Please design the shaft that links the two gear stages of a filament feeder. Datum: the housing's front face, Z toward the motor.

At the rear it runs on a 4 × 8 × 3 ball bearing whose inner ring sits on a fixed pin; the shaft holds the outer ring, rear face at Z 6.2. At the front it runs in a bearing of 3 mm bore, 2.5 wide, rear face at Z −8.6. Leave about 0.3 mm of end float.

A 30-tooth acetal gear of module 0.5, 16 mm over the tips, surrounds it from Z 2.2 to 6.2 and puts in 0.15 N·m. The shaft must turn a 30-tooth plastic gear, module 0.5, 20°, unshifted, at Z −0.4 to −4.9. The ratio is 2.5 to 1 and the centre distance 10.7 mm. Between them it passes a hole of 8.4 mm at Z 0 to 1.4. Yearly need: 300,000.

Twelve teeth give the ratio. Unshifted, they would be undercut, so they are shifted by 0.4 module, which also fits the 10.7 mm centres.

The teeth must start right at the large hub, where a hob could not run out. Metal injection moulding can do it, in 420 stainless steel, hardened to outlast the plastic gear. The mould parts at the lugs and is gated at the tip.

The hub is 10 mm across, which leaves 1 mm of steel round the bearing's bonded seat of 8.02 mm. Six half-round lugs stand out of it, 1.6 mm high and set in from both faces of the acetal gear. The plastic flows round them, so they carry the torque and also hold the gear endways.

The teeth run from Z 2.0 to −4.9, over the full width of the driven gear. A 2.99 mm journal enters the front bearing. It and the bearing seat are ground after hardening.

The model, in CadQuery:

```python
"""Pinion. stock: what is ground off the bearing seat and the journal."""

from math import acos, cos, pi, radians, sin, tan
import cadquery as cq


def polar(radius, angle):
    return cq.Vector(radius * cos(angle), radius * sin(angle), 0)


MODULE = 0.5
PINION_TEETH = 12
PINION_SHIFT = 0.4
HUB_D = 10
BEARING, SMALL_BEARING = (4, 8, 3), (3, 6, 2.5)
SEAT_BORE = BEARING[1] + 0.02  # for retaining compound: a press fit would take the play out of so thin a bearing
JOURNAL_D = SMALL_BEARING[0] - 0.01
FLOOR = 6.4
GEAR_Z, GEAR_W = FLOOR - 0.2, 4
HUB_END, PINION_END, JOURNAL_Z, END_FLOAT = GEAR_Z - GEAR_W - 0.2, -4.9, -8.6, 0.3
LUGS, LUG_Z, LUG_H = 6, GEAR_Z - 2.8, 1.6


def drafted(radius, height, angle, center=cq.Vector(0, 0, 0)):
    """Round prism that keeps its size at the center's level and narrows on the way down."""
    end = radius - height * tan(radians(angle))
    return cq.Workplane(obj=cq.Solid.makeCone(radius, end, height, center, cq.Vector(0, 0, -1)))


def toothed(module, teeth, backlash, shift, height, angle):
    """Drafted spur gear, 20 degree involute, one tooth on +X, from the XY plane down."""
    pitch, alpha = module * teeth / 2, radians(20)
    base, root, tip = pitch * cos(alpha), pitch - (1.25 - shift) * module, pitch + (1 + shift) * module
    thickness = module * (pi / 2 + 2 * shift * tan(alpha)) - backlash

    def flank(radius, side):
        roll = acos(min(1, base / radius))
        half = thickness / (2 * pitch) + tan(alpha) - alpha - tan(roll) + roll
        return polar(radius, side * half)

    # each flank is an arc, so a tooth is what two round prisms share, cut off at the tip
    tooth = drafted(tip, height, angle)
    for side in (-1, 1):
        arc = cq.Edge.makeThreePointArc(*[flank(r, side) for r in (root, (root + tip) / 2, tip)])
        tooth = tooth.intersect(drafted(arc.radius(), height, angle, arc.arcCenter()))

    gear = drafted(root, height, angle)
    for k in range(teeth):
        gear = gear.union(tooth.rotate((0, 0, 0), (0, 0, 1), k * 360 / teeth))
    return gear


stock = 0

hub = (
    cq.Workplane("XY", origin=(0, 0, HUB_END))
    .circle(HUB_D / 2)
    .extrude(GEAR_Z - HUB_END)
    .faces(">Z")
    .workplane()
    .hole(SEAT_BORE - 2 * stock, BEARING[2])
    .faces(">Z")
    .workplane()
    .hole(BEARING[1] - 1.2, BEARING[2] + 0.3)
    .faces(">Z")
    .edges(cq.selectors.RadiusNthSelector(0))
    .chamfer(0.3)
)

# lugs that key the reduction gear
lugs = (
    cq.Workplane("XY", origin=(0, 0, LUG_Z))
    .polarArray(HUB_D / 2, 0, 360, LUGS)
    .circle(0.7)
    .extrude(LUG_H)
)

teeth = toothed(MODULE, PINION_TEETH, 0.03, PINION_SHIFT, HUB_END - PINION_END, 0.25).translate((0, 0, HUB_END))

shoulder = cq.Solid.makeCone(
    2, 2.1, PINION_END - JOURNAL_Z - END_FLOAT, cq.Vector(0, 0, JOURNAL_Z + END_FLOAT), cq.Vector(0, 0, 1)
)
journal = (
    cq.Workplane(obj=shoulder)
    .faces("<Z")
    .workplane(origin=(0, 0, 0))
    .circle(JOURNAL_D / 2 + stock)
    .extrude(SMALL_BEARING[2])
    .faces("<Z")
    .edges()
    .chamfer(0.3)
)

result = hub.union(lugs).union(teeth).union(journal)
```
